Floor and end walls of a washing robot's body, between and under two frame rails.

- Datum: rails' underside; x from the centre, y rearward, heights up.
- Rails: 338 mm between their flanges at the front wall; M5 at x ±181, y −355, −160, 30, 78.
- Gear motors hang outside x ±124, y 97 to 355; from height 18 up, their bosses and shaft screws reach in to x ±111.5.
- Control box: M5 at x ±112, y −77 and 67; sheds 35 W, partly downward.
- Battery cradle, 3.6 kg battery: M5 at x ±70, y 152 and 262.
- Cover's underside: height 192; M6 at x ±122, y −371. The lid rests at the rear, with up to 113 N.
- Front, near y −386: 18 mm pipe, height 163.
- Rear, near y 357: beam M5 at x ±30, ±90, height 92; switch 22 mm (−60, 128); aerial 12 mm (−118, 138); fuse M3 (±22, 138); latch pin 5 mm (−80, 178).
- Post screws at y −308 are reached from below, and so are the track idlers' inner axle nuts, near x ±171, y −305, height 48.
- Rain gets in. 200 a year.

One piece of 1.5 mm 5052 sheet makes floor and both walls, laser-cut and bent six times. Each wall ends in a 28 mm lip at the cover's height. The front lip takes the cover's screws and the rear one carries the lid.

From y 94 rearward the floor narrows to 244 mm, which leaves 2 mm beside each gear motor. Its edges are turned up there as 15 mm lips, so the strip under the battery works as a channel.

Openings go where the floor does no work. A 250 × 110 mm hatch reaches the post's screws and the inner axle nuts. A 208 × 140 mm window lets air cool the control box. Others save mass under the battery and ahead of the box. Two 10 mm holes drain the front. The switch hole has two flats, so the switch can't turn.

The model, in CadQuery:

```python
"""Tray. Floor, front and rear wall; the origin is on the floor's top, at the robot's x = y = 0."""

import math
import cadquery as cq

THIN = 1.5
THICK = 3
CLEAR = {3: 3.4, 4: 4.5, 5: 5.5, 6: 6.6, 10: 10.5}
CLINCH = {4: (5.4, 7.9, 2), 5: (6.4, 8.7, 2), 6: (8.7, 11, 4)}  # hole, body, height
PLAY = 0.3
TRACK_TOOTH = (14, 1.4, 6, 4.55)  # HTD 14M: pitch, land inside the pitch line, height, radius
TRACK_TEETH = 129
WHEEL_TEETH = 42
WHEEL_Y = (TRACK_TEETH - WHEEL_TEETH) * TRACK_TOOTH[0] / 4
RAIL_X = 200
RAIL_BOTTOM = 57
RAIL_IN = RAIL_X - THICK
REAR_SCREW_X = (-90, -30, 30, 90)
REAR_SCREW_Z = 149
GEAR_W = 73
GEAR_CASE = (71, 100)
BRAKE_END = -207
BAY_X, BAY_Y, BAY_LIP = RAIL_IN - GEAR_W - 2, (WHEEL_Y + BRAKE_END - 3.5, WHEEL_Y + GEAR_CASE[1] / 2 + 3.5), 12  # the gear motors hang through floor and bottom flanges here
TRAY_FRONT, TRAY_REAR, TRAY_WALL_X, TRAY_LIP, TRAY_REAR_LIP_X = -386, WHEEL_Y + GEAR_CASE[1] / 2 + 3, 168, 28, 95
HATCH, HATCH_Y = (250, 110), -317  # in the floor, to reach the post's screws and the inner axle nuts
FLOOR_WINDOW, FLOOR_WINDOW_Y, NOSE_WINDOW_X, NOSE_WINDOW_Z = (310, 146), -173, (24, 126), (168, 234)  # the front wall's windows lie behind the cover's nose
TRAY_SCREW_X, TRAY_SCREW_Y = 181, (-355, -160, 30, 78)
COVER_TOP = 250.5
COVER_X = 152
COVER_UNDER = COVER_TOP - THIN
FRONT_SCREW = (122, -371)
PANEL_THREAD = (22, 1.5)
PANEL_FLATS = 20
LATCH_X = -80
LATCH_Z = 235
LATCH_PIN = 5
SWITCH_X, AERIAL_X, PANEL_Z, FUSE_Z = -60, -118, 185, 195  # on the rear wall
BATTERY_Y = 207
CRADLE_SCREWS = (140, 110)
BOX_Y = -5
BOX_CORNERS = (224, 144)
BOX_WINDOW = (208, 140)
POWER_SCREWS = 44
OUTLET_Z = 220
PIPE_D = 18
SIDES = (1, -1)  # left, right


def grid(w, h):
    return [(a * w / 2, b * h / 2) for a in SIDES for b in SIDES]


def back(t):
    """From a bend's outer corner back to where it starts."""
    return 2 * t


def bend(at, out, up, length):
    """A square bend with inner radius THIN; it leaves the sheet's outer face at a point along out and turns to up."""
    plane = cq.Plane(at, out, cq.Vector(out).cross(cq.Vector(up)))
    r, c = back(THIN), math.sqrt(0.5)
    return (
        cq.Workplane(plane)
        .moveTo(0, 0)
        .threePointArc((r * c, r - r * c), (r, r))
        .lineTo(THIN, r)
        .threePointArc((THIN * c, r - THIN * c), (0, THIN))
        .close()
        .extrude(length / 2, both=True)
    )


def wall(s, half):
    """The flat of the front (-1) or rear (1) wall, from half its outline."""
    y = TRAY_REAR if s > 0 else TRAY_FRONT
    return (
        cq.Workplane("XZ", origin=(0, y, back(THIN) - THIN))
        .polyline(half + [(-u, v) for u, v in half[::-1]])
        .close()
        .extrude(s * THIN)
    )


front, rear, x = TRAY_FRONT + back(THIN), TRAY_REAR - back(THIN), TRAY_WALL_X
top = COVER_UNDER - RAIL_BOTTOM
high, wide, narrow = top + THIN - 2 * back(THIN), RAIL_X - 4, BAY_X - back(THIN)

half = [(x, front), (x, front + 10), (wide, front + 10), (wide, BAY_Y[0]), (narrow, BAY_Y[0]), (narrow, rear)]
floor = (
    cq.Workplane("XY", origin=(0, 0, -THIN))
    .polyline(half + [(-u, v) for u, v in half[::-1]])
    .close()
    .extrude(THIN)
    .edges("|Z")
    .filter(lambda e: abs(e.Center().x) > x + 1 or abs(e.Center().y - BAY_Y[0]) < 1)
    .fillet(5)
)
floor = (
    floor.faces(">Z")
    .workplane(origin=(0, 0, 0))
    .pushPoints([(s * TRAY_SCREW_X, y) for s in SIDES for y in TRAY_SCREW_Y] + [(u, BOX_Y + v) for u, v in grid(*BOX_CORNERS)])
    .hole(CLEAR[5])
    .pushPoints([(u, BATTERY_Y + v) for u, v in grid(*CRADLE_SCREWS)])
    .hole(CLINCH[5][0])
    .pushPoints([(s * 140, front + 25) for s in SIDES])  # drains
    .hole(10)
)
for w, l, y in ((*HATCH, HATCH_Y), (*FLOOR_WINDOW, FLOOR_WINDOW_Y), (*BOX_WINDOW, BOX_Y), (CRADLE_SCREWS[0] - 30, CRADLE_SCREWS[1] + 20, BATTERY_Y)):
    floor = floor.cut(cq.Workplane("XY").box(w, l, 4 * THIN).edges("|Z").fillet(12).translate((0, y, 0)))

# the walls' workplanes have their origin at the robot's z = 0
front_wall = (
    wall(-1, [(x, 0), (x, high - 45), (COVER_X - 8, high - 3), (COVER_X - 8, high)])
    .faces("<Y")
    .workplane(origin=(0, 0, -RAIL_BOTTOM))
    .pushPoints([(0, OUTLET_Z)])
    .hole(PIPE_D + 4)
)
nose_window = (
    cq.Workplane("XY")
    .box(NOSE_WINDOW_X[1] - NOSE_WINDOW_X[0], 4 * THIN, NOSE_WINDOW_Z[1] - NOSE_WINDOW_Z[0])
    .edges("|Y")
    .fillet(12)
)
for s in SIDES:
    front_wall = front_wall.cut(nose_window.translate((s * sum(NOSE_WINDOW_X) / 2, TRAY_FRONT, sum(NOSE_WINDOW_Z) / 2 - RAIL_BOTTOM)))

# 22 mm hole with two flats, which keep a switch from turning
panel_hole = (
    cq.Workplane("XZ")
    .circle((PANEL_THREAD[0] + PLAY) / 2)
    .extrude(6, both=True)
    .intersect(cq.Workplane("XY").box(2 * PANEL_THREAD[0], PANEL_THREAD[0], PANEL_FLATS + PLAY))
)
rear_wall = (
    wall(1, [(x, 0), (x, high - 45), (COVER_X - 8, high - 3), (TRAY_REAR_LIP_X, high - 3), (TRAY_REAR_LIP_X, high)])
    .faces("<Y")
    .workplane(origin=(0, 0, -RAIL_BOTTOM))
    .pushPoints([(LATCH_X, LATCH_Z)])
    .slot2D(2 * LATCH_PIN, LATCH_PIN + 1)
    .cutThruAll()
    .pushPoints([(u, REAR_SCREW_Z) for u in REAR_SCREW_X])
    .hole(CLINCH[5][0])
    .pushPoints([(s * POWER_SCREWS / 2, FUSE_Z) for s in SIDES])
    .hole(CLEAR[3])
    .pushPoints([(AERIAL_X, FUSE_Z)])
    .hole(12.3)
    .cut(panel_hole.translate((SWITCH_X, TRAY_REAR, PANEL_Z - RAIL_BOTTOM)))
)

part = floor
lip_start, lip_end = BAY_Y[0] + 6, rear - 10
for s in SIDES:  # between the gear motors the floor is a channel, which carries the battery
    middle = (lip_start + lip_end) / 2
    lip = (
        cq.Workplane("XY")
        .box(THIN, lip_end - lip_start, BAY_LIP)
        .faces(">Z")
        .edges("|X")
        .fillet(2)
        .translate((s * (BAY_X - THIN / 2), middle, back(THIN) - THIN + BAY_LIP / 2))
    )
    part = part.union(bend((s * narrow, middle, -THIN), (s, 0, 0), (0, 0, 1), lip_end - lip_start)).union(lip)

for s, y, w, lip_x, flat in ((-1, front, x, COVER_X - 8, front_wall), (1, rear, narrow, TRAY_REAR_LIP_X, rear_wall)):
    depth = TRAY_LIP - back(THIN)
    lip = (
        cq.Workplane("XY")
        .box(2 * lip_x, depth, THIN)
        .faces("<Y" if s > 0 else ">Y")
        .edges("|Z")
        .fillet(2)
        .translate((0, y - s * depth / 2, top - THIN / 2))
    )
    part = (
        part.union(bend((0, y, -THIN), (0, s, 0), (0, 0, 1), 2 * w))
        .union(flat)
        .union(bend((0, y + s * back(THIN), top - back(THIN)), (0, 0, 1), (0, -s, 0), 2 * lip_x))
        .union(lip)
    )

result = (
    part.faces(">Z")
    .workplane(origin=(0, 0, 0))
    .pushPoints([(s * FRONT_SCREW[0], FRONT_SCREW[1]) for s in SIDES])
    .hole(CLINCH[6][0], 2 * THIN)
)
```
